Central case piece of a slim servo, 23 x 12 mm in section with R1 corners. It carries motor, gears and sensor between two covers. Datum: lower face z = 0, x from mid-length; all axes upright at y = 0.

- Covers 11 apart; round-ended rooms, lower 21.6 x 10.6, upper 21.8 x 10.8.
- Motor: 11.7 across, x -5.15, face z 9.2; 2.6 pinion up to z 11.05.
- First gear: 7.2 across, x -0.8; bush 2.5 x 1, flange on z 10.25.
- Second gear: x -6.35; bush 2 x 1, flange on z 13.7. Its bell, bore 3.9, 8.9 over teeth, hangs to z 11.15.
- Output: x 5.5; bearing 7 x 3, top z 10.25; a 2.6 key goes on down into the sensor. Its wheel, 10.6 across, turns above z 12.05. Finger 2 wide, reach 4.55, z 10.4 to 12.05; stop it 80° either side of +x at 1.1 N m.
- Sensor below the output: 7.85 across, top z 6.45, key 2.85 wide reaching 4.43.
- Four M1.4 screws pass on 20.5 x 9.5.
- 5,000 a year.

Bearing, bush and motor seats in one thin piece call for milling, so I take 6061-T6 bar and anodise it. The upper rim, which locates the gear cover with 0.015 play a side, is cut in the same set-up as the bearing and bush seats.

The motor's bore is 11.72, with 0.02 for bonding. It would leave 0.14 mm at the broad faces, so 3 mm windows replace that skin. Between the bore and the sensor's room stays a 0.69 web.

The second bush needs a seat above the motor's pinion. A post 3.5 across and 2.7 high carries it and clears the bell by 0.2 all round. The pinion's well undercuts part of its foot.

The first gear lies in a nest 0.75 below the deck. The finger's bay has the same depth and ends at two lugs. At 1.1 N m the finger presses on them with about 210 MPa, which 6061-T6 bears. The cutter runs on past the finger's reach, so the lug faces stay flat.

The part in FreeCAD (millimetres):

```python
"""Middle body. z = 0 is its lower face; the LEVEL values, GEARS_TOP and WINDOW_TO count from the underside of the bottom cover, BOTTOM_H lower."""

import FreeCAD as App
import Part
from FreeCAD import Vector
from math import radians, sin, tan

CASE_L, CASE_W, CORNER_R = 23, 12, 1
BOTTOM_H = 8
BODY_H = 11
DECK_LEVEL = BOTTOM_H + BODY_H
WALL, GEAR_WALL = 0.7, 0.6  # of the bottom cover and the gear cover
ROOM_L, ROOM_W = CASE_L - 2 * WALL, CASE_W - 2 * WALL  # the bottom cover's round-ended room
TONGUE_PLAY, RIM_PLAY, SPIGOT_WALL = 0.05, 0.015, 0.7  # a side; tongues locate the bottom cover and a rim the gear cover
LEAD_IN = 0.2
SCREW_PITCH_X, SCREW_PITCH_Y = 20.5, 9.5
SCREW_HOLE_D = 1.5
MODULE = 0.3
# Tooth counts; each cluster is a wheel pressed on the turned-down tooth ends of its pinion
MOTOR_TEETH = 6
FIRST_WHEEL_TEETH = 23
SECOND_PINION_TEETH = 7
THIRD_WHEEL_TEETH, THIRD_PINION_TEETH = 30, 8
OUTPUT_TEETH = 34
# Cluster lengths: nose, seat, pinion face and hub
FIRST_LENGTH = 0.05 + 0.5 + 0.8
SECOND_LENGTH = 0.1 + 1 + 1.4
THIRD_LENGTH = 0.15 + 1.1 + 3.15 + 0.2
CENTRE_BUSH_D, POST_BUSH_D = 2.5, 2
BUSH_FLANGE_T = 0.2
BUSH_CHAMFER = 0.1
BUSH_PRESS = 0.01
BUSH_SEAT_DEPTH, BUSH_PILOT_DEPTH, REAM_STOCK = 1.1, 1.6, 0.2
OUTPUT_X = 5.5
CENTRE_X = OUTPUT_X - MODULE * (OUTPUT_TEETH + THIRD_PINION_TEETH) / 2
MOTOR_X = CENTRE_X - MODULE * (FIRST_WHEEL_TEETH + MOTOR_TEETH) / 2
POST_X = CENTRE_X - MODULE * (THIRD_WHEEL_TEETH + SECOND_PINION_TEETH) / 2
MOTOR_D = 11.7
MOTOR_FACE_LEVEL = 17.2
GLUE_PLAY = 0.02  # for high-temperature retaining compound
MOTOR_BORE_D = MOTOR_D + GLUE_PLAY
WINDOW_W = 3
WINDOW_TO = 17.9
WINDOW_DEPTH, WINDOW_R = 1.9, 1.3  # past the can each window is a blind recess; the motor's face shuts the gear room
TONGUE_H, TONGUE_FROM_X, TONGUE_TO_X = 0.6, 2, 8.3
SENSOR_ROOM_X, SENSOR_ROOM_R, SENSOR_ROOM_DEPTH = 1.4, 1.6, 4.5
SENSOR_LEVEL = 14.45
SHAFT_HOLE_D = 5.2
RIM_H, RIM_FROM_X = 0.9, -8.2
SUNK = 0.75  # the first gear's nest and the stop finger's bay lie so far under the deck
SUNK_LEVEL = DECK_LEVEL - SUNK
NEST_D, SECOND_ROOM_D = 7.5, 9.2  # the nest keeps the first gear under the pivot that comes through it
POST_D = 3.5
PINION_WELL_D, PINION_WELL_LEVEL = 2.9, 19.3
FIRST_LEVEL = SUNK_LEVEL + BUSH_FLANGE_T
THIRD_LEVEL = FIRST_LEVEL + FIRST_LENGTH
GEARS_TOP = THIRD_LEVEL + THIRD_LENGTH
SECOND_LEVEL = GEARS_TOP - SECOND_LENGTH
POST_H = SECOND_LEVEL - BUSH_FLANGE_T - DECK_LEVEL
STOP_ANGLE = 80
FINGER_W = 2
LUG_Y, LUG_BACK_X, LUG_ROOT_R = 3.7, 3, 0.8
LUG_RELIEF_W, LUG_RELIEF_Y = 1.5, 4.5  # the cutter runs on past the finger's reach and out through the rim, so that the lug's face stays flat
LOWER_BEARING_D, LOWER_BEARING_W = 7, 3
RING_PRESS, RING_LEAD_IN = 0.005, 0.15
UNDERCUT_D, UNDERCUT_H = 7.1, 0.6  # the reamer runs out at the foot of the lower seat
POT_POCKET_D = 8
POT_KEY_W, POT_KEY_REACH = 3, 4.5


def upright_edges(shape):
    return [e for e in shape.Edges if e.BoundBox.ZLength > 0.01]


def mirrored(shape):
    """The shape's twin on the other side of the XZ plane."""
    return shape.mirror(Vector(0, 0, 0), Vector(0, 1, 0))


def rounded_box(length, width, height, radius):
    """A box centred on the z axis, standing on z = 0, with its upright edges rounded."""
    box = Part.makeBox(length, width, height, Vector(-length / 2, -width / 2, 0))
    return box.makeFillet(radius, upright_edges(box))


def polygon(*points):
    return Part.Face(Part.makePolygon(list(points) + [points[0]]))


def slot(start, end, width):
    """A round-ended face; start and end are the centres of its arcs."""
    along = (end - start) * (width / 2 / (end - start).Length)
    left = Vector(-along.y, along.x, 0)
    edges = [
        Part.LineSegment(start - left, end - left),
        Part.Arc(end - left, end + along, end + left),
        Part.LineSegment(end + left, start + left),
        Part.Arc(start + left, start - along, start - left),
    ]
    return Part.Face(Part.Wire([e.toShape() for e in edges]))


def room_outline(inset=0.0):
    reach = (ROOM_L - ROOM_W) / 2
    return slot(Vector(-reach, 0, 0), Vector(reach, 0, 0), ROOM_W - 2 * inset)


def gear_room(inset=0.0):
    return room_outline(GEAR_WALL - WALL + inset)


def screw_places():
    return [(sx * SCREW_PITCH_X / 2, sy * SCREW_PITCH_Y / 2) for sx, sy in ((1, 1), (-1, 1), (-1, -1), (1, -1))]


def tongues():
    up = Vector(0, 0, TONGUE_H)
    ring = room_outline(TONGUE_PLAY).extrude(up).cut(room_outline(SPIGOT_WALL).extrude(up))
    span = Part.makeBox(TONGUE_TO_X - TONGUE_FROM_X, CASE_W, TONGUE_H, Vector(TONGUE_FROM_X, -CASE_W / 2, 0))
    return ring.common(span).translated(-up)


def sensor_room():
    room = room_outline(SPIGOT_WALL).extrude(Vector(0, 0, SENSOR_ROOM_DEPTH))
    room = room.common(Part.makeBox(CASE_L, CASE_W, SENSOR_ROOM_DEPTH, Vector(SENSOR_ROOM_X, -CASE_W / 2, 0)))
    return room.makeFillet(SENSOR_ROOM_R, [e for e in upright_edges(room) if e.CenterOfMass.x < SENSOR_ROOM_X + 0.01])


def pot_pocket():
    """The potentiometer's round case with the key that keeps it from turning."""
    depth = SENSOR_LEVEL - BOTTOM_H
    key = slot(Vector(POT_KEY_W / 2, 0, 0), Vector(POT_KEY_REACH - POT_KEY_W / 2, 0, 0), POT_KEY_W)
    return Part.makeCylinder(POT_POCKET_D / 2, depth).fuse(key.extrude(Vector(0, 0, depth)))


def lug_face(y, before=0.0):
    """The point at y on the face of the lug on +y, or on a line that far before it."""
    angle = radians(STOP_ANGLE)
    return Vector(OUTPUT_X + y / tan(angle) - (FINGER_W / 2 - before) / sin(angle), y, 0)


def gear_well():
    """The deck inside its rim, with the two lugs that the finger meets; their backs slope at 45 degrees."""
    out = CASE_W / 2
    up = Vector(0, 0, RIM_H)
    lug = polygon(Vector(LUG_BACK_X, LUG_Y, 0), lug_face(LUG_Y), lug_face(out), Vector(LUG_BACK_X - out + LUG_Y, out, 0)).extrude(up)
    well = gear_room(SPIGOT_WALL).extrude(up).cut([lug, mirrored(lug)])
    roots = [e for e in upright_edges(well) if abs(e.CenterOfMass.y) > LUG_Y + 0.5 and 0 < e.CenterOfMass.x < LUG_BACK_X]
    return well.makeFillet(LUG_ROOT_R, roots)


def lug_reliefs():
    corners = [lug_face(LUG_Y), lug_face(LUG_Y, LUG_RELIEF_W), lug_face(CASE_W / 2, LUG_RELIEF_W), lug_face(CASE_W / 2)]
    relief = polygon(*corners).extrude(Vector(0, 0, RIM_H))
    return [relief, mirrored(relief)]


def finger_bay():
    """The sector that the stop finger sweeps, from the face of one lug to the other's."""
    x, y, _ = lug_face(CASE_W / 2)
    up = Vector(0, 0, SUNK)
    sector = polygon(lug_face(0), Vector(x, -y, 0), Vector(CASE_L, -y, 0), Vector(CASE_L, y, 0), Vector(x, y, 0))
    return sector.extrude(up).common(gear_room(SPIGOT_WALL).extrude(up))


def bay_reliefs():
    start, end = (lug_face(y, LUG_RELIEF_W / 2) for y in (LUG_Y, LUG_RELIEF_Y))
    relief = slot(start, end, LUG_RELIEF_W).extrude(Vector(0, 0, SUNK))
    return [relief, mirrored(relief)]


def window_recesses():
    recess = rounded_box(WINDOW_W, 2 * WINDOW_DEPTH, WINDOW_TO - BOTTOM_H, WINDOW_R)
    return [recess.translated(Vector(MOTOR_X, side * CASE_W / 2, 0)) for side in (1, -1)]


def seat(diameter, depth, lead_in):
    """A flat-bottomed hole from z = 0 downward, with a chamfered mouth."""
    hole = Part.makeCylinder(diameter / 2, depth - lead_in, Vector(0, 0, -depth))
    return hole.fuse(Part.makeCone(diameter / 2, diameter / 2 + lead_in, lead_in, Vector(0, 0, -lead_in)))


def bush_seat(outside):
    """A reamed seat from z = 0 downward, over the rest of its drilled hole."""
    pilot = Part.makeCylinder((outside - REAM_STOCK) / 2, BUSH_PILOT_DEPTH, Vector(0, 0, -BUSH_PILOT_DEPTH))
    return seat(outside - BUSH_PRESS, BUSH_SEAT_DEPTH, BUSH_CHAMFER).fuse(pilot)


body = rounded_box(CASE_L, CASE_W, BODY_H, CORNER_R).fuse(tongues()).removeSplitter()
tongue_tips = [e for e in body.Edges if e.BoundBox.ZMax < -TONGUE_H / 2]
body = body.makeChamfer(LEAD_IN, [e for e in tongue_tips if e.CenterOfMass.y ** 2 + max(e.CenterOfMass.x - OUTPUT_X, 0) ** 2 > (ROOM_W / 2 - LEAD_IN) ** 2])

# Rim with the stop lugs; it is open where the second wheel reaches out to the cover's wall
deck = Vector(0, 0, BODY_H)
rim = gear_room(RIM_PLAY).extrude(Vector(0, 0, RIM_H))
rim = rim.makeChamfer(LEAD_IN, [e for e in rim.Edges if e.BoundBox.ZMin > RIM_H / 2])
body = body.fuse(rim.translated(deck)).removeSplitter()
rim_cuts = [
    gear_well(),
    *lug_reliefs(),
    Part.makeCylinder(SECOND_ROOM_D / 2, RIM_H, Vector(POST_X, 0, 0)),
    Part.makeBox(CASE_W, CASE_W, RIM_H, Vector(RIM_FROM_X - CASE_W, -CASE_W / 2, 0)),
]
body = body.cut([s.translated(deck) for s in rim_cuts]).removeSplitter()

# The first gear's nest, the way in for the lower bearing and the stop finger's bay
sunk_deck = Vector(0, 0, BODY_H - SUNK)
sunk_cuts = [
    Part.makeCylinder(NEST_D / 2, SUNK, Vector(CENTRE_X, 0, 0)),
    Part.makeCylinder(LUG_Y, SUNK, Vector(OUTPUT_X, 0, 0)),
    finger_bay(),
    *bay_reliefs(),
]
body = body.cut([s.translated(sunk_deck) for s in sunk_cuts]).removeSplitter()

# The post over the motor's pinion, and the seats of both bushes
body = body.fuse(Part.makeCylinder(POST_D / 2, POST_H, Vector(POST_X, 0, BODY_H))).removeSplitter()
body = body.cut(bush_seat(POST_BUSH_D).translated(Vector(POST_X, 0, BODY_H + POST_H)))
body = body.cut(bush_seat(CENTRE_BUSH_D).translated(Vector(CENTRE_X, 0, BODY_H - SUNK)))

# Motor bore, windows and the pinion's well
body = body.cut(Part.makeCylinder(MOTOR_BORE_D / 2, MOTOR_FACE_LEVEL - BOTTOM_H, Vector(MOTOR_X, 0, 0)))
body = body.cut(Part.makeCylinder(PINION_WELL_D / 2, PINION_WELL_LEVEL - BOTTOM_H, Vector(MOTOR_X, 0, 0)))
body = body.cut(window_recesses())

# Potentiometer's room and pocket, and the lower bearing's seat over them
body = body.cut(sensor_room())
body = body.cut(pot_pocket().translated(Vector(OUTPUT_X, 0, 0)))
body = body.cut(seat(LOWER_BEARING_D - RING_PRESS, LOWER_BEARING_W, RING_LEAD_IN).translated(Vector(OUTPUT_X, 0, BODY_H - SUNK)))
body = body.cut(Part.makeCylinder(SHAFT_HOLE_D / 2, BODY_H, Vector(OUTPUT_X, 0, 0)))
body = body.cut(Part.makeCylinder(UNDERCUT_D / 2, UNDERCUT_H, Vector(OUTPUT_X, 0, BODY_H - SUNK - LOWER_BEARING_W)))
body = body.cut([Part.makeCylinder(SCREW_HOLE_D / 2, BODY_H, Vector(x, y, 0)) for x, y in screw_places()])

result = body.removeSplitter()
Part.show(result)
```
